Inside each plug-in arm joint of a drone two connectors meet blind. This part holds one of them on the joint's axis, and the same part must serve both sides: 1,600 a year.

Datum: the joint's axis and the end face on which the carrier rests.

- It enters a bore of 36.0 mm on the arm's side and 36.6 mm on the body's side; 8 mm of depth is free.
- It passes along a 40 mm bore, in which a key's inner face stands 18.2 mm from the axis.
- Two M3 screws come in radially, 4 mm behind the end face, 40 degrees either side of the point opposite the key.
- Connector body: 14 x 24 mm, the long side square to the key's direction, with 3.5 mm cut corners toward the key. Its 1 mm rim rests on the carrier.
- Between the two end faces 5.5 mm is free for two carriers and two rims.

On the body's side the connector must be able to shift about 0.4 mm sideways. It sees damp and vibration.

The carrier has to place the connector, yet let it find its partner. I mould it in PA6-GF30, since 1,600 a year from one tool pays for the mould and the shape would be slow to cut.

A 1.5 mm flange, 39 mm across, rests on the end face. Two flanges and two rims take 5 mm, which leaves 0.5 mm between them. A flat 18 mm from the axis passes the key. The 35.7 mm skirt has 0.45 mm of play a side in the larger bore and 0.15 mm in the smaller, so the body's connector moves and the arm's leads.

Two 3.9 mm holes in the skirt take the M3 screws with the same 0.45 mm of play. They clock the carrier and keep it in, but do not clamp it. They are drilled after moulding, which saves side cores. The inner sleeve fits the connector with 0.1 mm a side at its tight end, cut corners included, and has 0.7 degrees of draft. Epoxy in that gap holds the connector when the joint is pulled apart, as its rim only stops it from being pushed in.

The part in CadQuery (millimetres):

```python
"""Plug carrier. Two screws enter its wide holes, which clock it to the key and let it float."""

import math

import cadquery as cq

GLUE = 0.2
DRAFT = 0.7
CARRIER_T = 1.5
CARRIER_L = 8
CARRIER_D = 39
CARRIER_FLAT = 18
CARRIER_SKIRT_D = 35.7
CARRIER_HOLE = 3.9
PLUG = (14, 24, 9)
CROSS_ANGLES = (-40, 40)


def keyed(width, length):
    """A connector's outline, with two cut corners so that it mates one way only."""
    x, y, cut = width / 2, length / 2, width / 4
    return [(x, -y), (x, y), (cut - x, y), (-x, y - cut), (-x, cut - y), (cut - x, -y)]


def carrier_form():
    """A flanged ring with a sleeve that holds a connector on the coupling's axis; its flat passes the key."""
    r, window = CARRIER_SKIRT_D / 2, [size + GLUE for size in PLUG[:2]]
    flat = (
        cq.Workplane("XY")
        .box(CARRIER_D, CARRIER_D, CARRIER_T, centered=(False, True, False))
        .translate((-CARRIER_FLAT - CARRIER_D, 0, 0))
    )
    flange = cq.Workplane("XY").circle(CARRIER_D / 2).extrude(CARRIER_T).cut(flat)
    skirt = (
        cq.Workplane("XZ")
        .polyline([(r, 0), (r - 0.1, 0.5 - CARRIER_L), (r - 0.5, -CARRIER_L), (r - CARRIER_T + 0.2, -CARRIER_L), (r - CARRIER_T + 0.1, 0)])
        .close()
        .revolve(360, (0, 0, 0), (0, 1, 0))
    )
    sleeve_outline = (
        cq.Sketch()
        .rect(window[0] + 2 * CARRIER_T, window[1] + 2 * CARRIER_T)
        .vertices()
        .fillet(3)
    )
    sleeve = cq.Workplane("XY").placeSketch(sleeve_outline).extrude(-CARRIER_L, taper=DRAFT)
    # The window has its nominal size at the sleeve's end and widens towards the flange
    depth = CARRIER_L + CARRIER_T
    opening = (
        cq.Workplane("XY", origin=(0, 0, CARRIER_T))
        .polyline(keyed(*window))
        .close()
        .offset2D(depth * math.tan(math.radians(DRAFT)), "intersection")
        .extrude(-depth, taper=DRAFT)
    )
    return flange.union(skirt).union(sleeve).cut(opening)


carrier = carrier_form()
screw_hole = (
    cq.Workplane("YZ", origin=(CARRIER_SKIRT_D / 2, 0, -CARRIER_L / 2))
    .circle(CARRIER_HOLE / 2)
    .extrude(3 * CARRIER_T / 2, both=True)
)
for angle in CROSS_ANGLES:
    carrier = carrier.cut(screw_hole.rotate((0, 0, 0), (0, 0, 1), angle))

result = carrier
```
